- Separates the two air chambers of a double-acting cylinder; pressure comes from either side, 0.05 to 1.0 MPa.
- Piston groove: 25 mm across the floor, 2.5 mm wide, between lands of 31.4 mm.
- Bore: 31.975 mm, hard anodised and greased.
- On its way in it passes an air hole in a relief 33 mm across, narrowing to 32.7 mm at the hole's far edge. It must not touch that hole.
- All seals together may drag about 25 N at the start.
- Speed up to 500 mm/s, oil mist, 5 to 40 °C.
- Need: 50,000 a year.

One ring must seal both ways within 2.5 mm, so it is symmetrical, and light to push. I choose nitrile, which stretches over the 31.4 mm land and stands the oil.

Free, it measures 32.6 mm outside. That passes the air hole untouched and gives 0.3 mm of squeeze a side in the bore, 8% of its 3.8 mm height. Only a round crown, 1.4 mm wide, touches the bore, which keeps the drag down. The body below is 2.1 mm wide, so that it doesn't roll over, and has 0.2 mm free on each side.

Six reliefs in each flank, 3 mm wide, let the pressure in beside the seal even where it lies against the groove's wall. The air then presses it on from whichever side is fed.

It is compression moulded, and the mould parts at the shoulder beside the crown, so no flash lies on the sealing line.

The model, in CadQuery:

```python
"""Piston seal."""

import cadquery as cq

BORE = 32
SEAL_GROOVE_D = 25
SEAL_SQUEEZE = 0.3  # a side; light, so that the rod starts at 0.05 MPa
SEAL_H = (BORE - SEAL_GROOVE_D) / 2 + SEAL_SQUEEZE
SEAL_FOOT_H, SEAL_FLANK_H = 1.1, 2.9
SEAL_W, SEAL_CROWN_W = 2.1, 1.4
SEAL_RELIEFS, SEAL_RELIEF_W = 6, 3

foot, side = SEAL_GROOVE_D / 2, (SEAL_W - SEAL_CROWN_W) / 2
crown = foot + SEAL_H - SEAL_CROWN_W / 2
seal = (
    cq.Workplane("XY")
    .moveTo(0, foot)
    .lineTo(SEAL_W, foot)
    .lineTo(SEAL_W, foot + SEAL_FLANK_H)
    .lineTo(SEAL_W - side, foot + SEAL_FLANK_H)
    .lineTo(SEAL_W - side, crown)
    .threePointArc((SEAL_W / 2, foot + SEAL_H), (side, crown))
    .lineTo(side, foot + SEAL_FLANK_H)
    .lineTo(0, foot + SEAL_FLANK_H)
    .close()
    .revolve(360, (0, 0, 0), (1, 0, 0))
)
# Reliefs in both flanks let the pressure reach the seal's side
reliefs = (
    cq.Workplane("YZ")
    .polarArray(foot + SEAL_FOOT_H, 0, 360, SEAL_RELIEFS)
    .rect(SEAL_H, SEAL_RELIEF_W, centered=(False, True))
    .extrude(side)
)
seal = seal.cut(reliefs).cut(reliefs.translate((SEAL_W - side, 0, 0)))

result = seal
```
